When somebody lifts a mower by its floating cover, the cover must catch the chassis before its sprung supports are pulled apart. This part does that on one side, and also ends the cover's sideways float.

Datum: midway between two screw holes in the cover's bumper, 60 mm apart along y, z = 0 at the bumper's flat underside, x outward. The holes take 4.2 mm thread-forming screws from below. A chassis lug, 18 mm wide along y, reaches from x = −26 to +1 with its underside at z = 6. The cover may rise those 6 mm. A round chassis tower, 29.4 mm across, stands at x = −38; the cover may move 8 mm toward it and must stop by 9.

Keep within x = 18 and z = −15. Worst load: 100 N down from the lug. Outdoor use, 40,000 a year.

A flat bar between the two screws does both jobs. Its top lies at z = 0, so it meets the lug after exactly 6 mm of lift. Its inner edge lies at x = −14.8, which leaves 8.5 mm to the tower. That edge is straight for about 26 mm in the middle, and the bar narrows from there toward the screws, where the bending is small.

With 100 N in the middle of a 60 mm span, the moment is 1,500 N mm. A 4 mm plate with three ribs under it, 5 mm deep, has a section modulus of about 114 mm³ there and sees 13 MPa. The ribs get shorter toward the inner edge as the plate tapers.

Glass-filled PA6 carries that with a wide margin and withstands the knock against the tower. Everything below the flat top draws one way, so the injection mould needs no slides. The two screw holes are 4.5 mm.

CAD program (build123d, mm):

```python
"""Shell hook. Bridges two bosses of the bumper under a lug of the chassis; its inner edge stops against the caster's tower. z = 0 is its top."""

from math import radians, tan
from build123d import *

DRAFT = 1
CLEAR_D = 4.5
SHELL_HOOK_X, SHELL_HOOK_PITCH, SHELL_HOOK_T = 143, 60, 4
CASTER_X = 105
CASTER_TOWER_D = 29.4
FLOAT = 8
FLOAT_STOP = FLOAT + 0.5


def lean(height, draft=DRAFT):
    return abs(height) * tan(radians(draft))


def whole(half):
    """A symmetric outline from its half at positive x, listed toward positive y."""
    return [*half, *((-x, y) for x, y in reversed(half))]


def outline(points, radius=0):
    face = Face(Wire.make_polygon(points))
    face = face if face.normal_at().Z > 0 else Face(Wire.make_polygon(points[::-1]))
    return face.fillet_2d(radius, face.vertices()) if radius else face


class Pin(BasePartObject):
    """A boss or cored hole along z: d across at z0, narrowing by its draft toward z1."""

    def __init__(self, d, z0, z1, draft=DRAFT, mode=Mode.ADD):
        base, h = Plane((0, 0, z0), x_dir=(1, 0, 0), z_dir=(0, 0, z1 - z0)), abs(z1 - z0)
        super().__init__(Solid.make_cone(d / 2, d / 2 - lean(h, draft), h, base) if draft else Solid.make_cylinder(d / 2, h, base), mode=mode)


class Slab(BasePartObject):
    """An outline at z0 with round corners, narrowing by its draft toward z1."""

    def __init__(self, points, z0, z1, radius=0, draft=DRAFT, mode=Mode.ADD):
        face, rise = outline(points, radius), (0, 0, abs(z1 - z0))
        solid = Solid.extrude_taper(face, rise, draft) if draft else Solid.extrude(face, rise)
        super().__init__(Pos(0, 0, z0) * (solid if z1 > z0 else solid.mirror(Plane.XY)), mode=mode)


class Pad(Slab):
    """A rectangular slab or rib, w along x and l along y."""

    def __init__(self, w, l, z0, z1, radius=0, draft=DRAFT, mode=Mode.ADD):
        super().__init__(whole([(w / 2, -l / 2), (w / 2, l / 2)]), z0, z1, radius, draft, mode)


inner = CASTER_X + CASTER_TOWER_D / 2 + FLOAT_STOP - SHELL_HOOK_X
end = SHELL_HOOK_PITCH / 2 + 7
with BuildPart() as p:
    Slab([(inner, -14), (-6, -end), (8, -end), (8, end), (-6, end), (inner, 14)], 0, -SHELL_HOOK_T, 4)
    for x, length in ((inner + 3, 30), (-3, SHELL_HOOK_PITCH - 14), (6, 2 * end - 8)):
        with Locations((x, 0)):
            Pad(2.2, length, -SHELL_HOOK_T, -SHELL_HOOK_T - 5)
    with GridLocations(0, SHELL_HOOK_PITCH, 1, 2):
        Pin(CLEAR_D, 0, -SHELL_HOOK_T, mode=Mode.SUBTRACT)

result = p.part
```
